This is the fixed half of an ankle hinge, on the inner side of a foot frame's wall, close to the wearer's ankle. Heights are from the wall's inner face.
- Wall: 1.5 mm thick, with a 15.3 mm hole on the ankle axis.
- Three M4 screws come from outside, at 3 mm forward and 19 down, 11 back and 16 down, 22 back and 17 down from the axis. They reach 4 mm past the wall's inner face.
- Bush: 8 mm bore, 10 mm outside, 4 mm long including a 15 x 1 mm flange. The flange runs against a strut 2 mm outward, with 0.1 mm play.
- Pivot pin: enters from the ankle side, with a 13 x 1.2 mm head over a 0.5 mm washer.
- Radial load 190 N, swinging every step.
- At most 5 mm inward, and nothing to scratch skin.
- 24 a year of this hand.

Skin is a few millimetres away, so everything has to disappear into a thin plate. It is 4 mm thick, which gives the M4 screws 3.7 mm of thread and lets them end flush. The pin's head and washer drop into a 13.4 mm counterbore 1.9 mm deep, leaving the head 0.1 mm below the surface. The inner outline has a 0.8 mm chamfer. The mouths of the counterbore and the three screw holes are on the same face and could scratch if left sharp, the counterbore's most of all, as it stands 0.1 mm above the pin's head. Each has a 0.3 mm chamfer, which costs the screws 0.3 mm of thread.

On the other face a 15 mm boss stands 0.9 mm proud. It locates in the wall's hole and puts the bush flange 0.1 mm from the strut. The bush is pressed into 3 mm of metal between boss and counterbore.

The plate has a 9.5 mm radius round the axis, which leaves 2.8 mm of wall beside the counterbore, and narrows to a strip around the screws. With features on both faces and a bush seat that must be square, it is milled from both sides in 7075, then anodised black against sweat.

The model, in CadQuery:

```python
"""Lower hinge half. Its inner face is z = 0; the boss pilots in the foot frame and carries the bush's flange."""

import cadquery as cq

LEAD_IN = 0.3
STRUT_T, STRUT_OUT = 2.5, 55
STRUT_IN = STRUT_OUT - STRUT_T
FOOT_T, STRUT_GAP = 1.5, 0.5
SIDE_OUT = STRUT_IN - STRUT_GAP
SIDE_IN = SIDE_OUT - FOOT_T
FOOT_SCREWS = ((-3, -19), (11, -16), (22, -17))
BUSH_OD = 10
BUSH_L = 4
BUSH_FLANGE_D = 15
BUSH_FLANGE_T = 1
LOWER_T, HINGE_R, HINGE_EDGE, SKIN_CHAMFER, HINGE_PLAY = 4, 9.5, 4.8, 0.8, 0.1
PIN_SEAT_D = 13.4
MOUTH_CHAMFER = 0.3  # round the counterbore and the screw holes, on the face beside the skin
HINGE_IN = SIDE_IN - LOWER_T
BUSH_Z = STRUT_IN - HINGE_PLAY - BUSH_FLANGE_T - HINGE_IN  # heights from the hinge's inner face
PIN_SEAT_Z = BUSH_Z + BUSH_FLANGE_T - BUSH_L


def outline(corners, height):
    """A plate from its corners (x, y, radius)."""
    plate = cq.Workplane("XY").polyline([(x, y) for x, y, _ in corners]).close().extrude(height)
    for x, y, r in corners:
        plate = plate.edges(cq.selectors.NearestToPointSelector((x, y, height / 2))).fillet(r)
    return plate


def lower_hinge_outline():
    (x0, y0), (x1, y1), (x2, y2) = FOOT_SCREWS
    r, edge = HINGE_R, HINGE_EDGE
    return outline(
        [
            (-r, r, r - 0.1),
            (-r, y0 - edge, edge),
            (x2 + edge, y2 - edge, edge - 0.5),
            (x2 + edge, y2 + edge, edge - 0.5),
            (r, y1 + edge + 1, 6),
            (r, r, r - 0.1),
        ],
        LOWER_T,
    )


boss = cq.Workplane("XY", origin=(0, 0, LOWER_T)).circle(BUSH_FLANGE_D / 2).extrude(BUSH_Z - LOWER_T)
screw_holes = cq.Workplane("XY").pushPoints(FOOT_SCREWS).circle(4 / 2).extrude(LOWER_T)

half = (
    lower_hinge_outline()
    .faces("<Z").edges().chamfer(SKIN_CHAMFER)
    .union(boss)
    .faces("<Z").workplane(origin=(0, 0, 0))
    .cboreHole(BUSH_OD, PIN_SEAT_D, PIN_SEAT_Z)
    .faces(">Z").edges(cq.selectors.RadiusNthSelector(0)).chamfer(LEAD_IN)
    .cut(screw_holes)
    .faces("<Z").edges("%CIRCLE").filter(lambda e: e.IsClosed()).chamfer(MOUTH_CHAMFER)
)

result = half
```
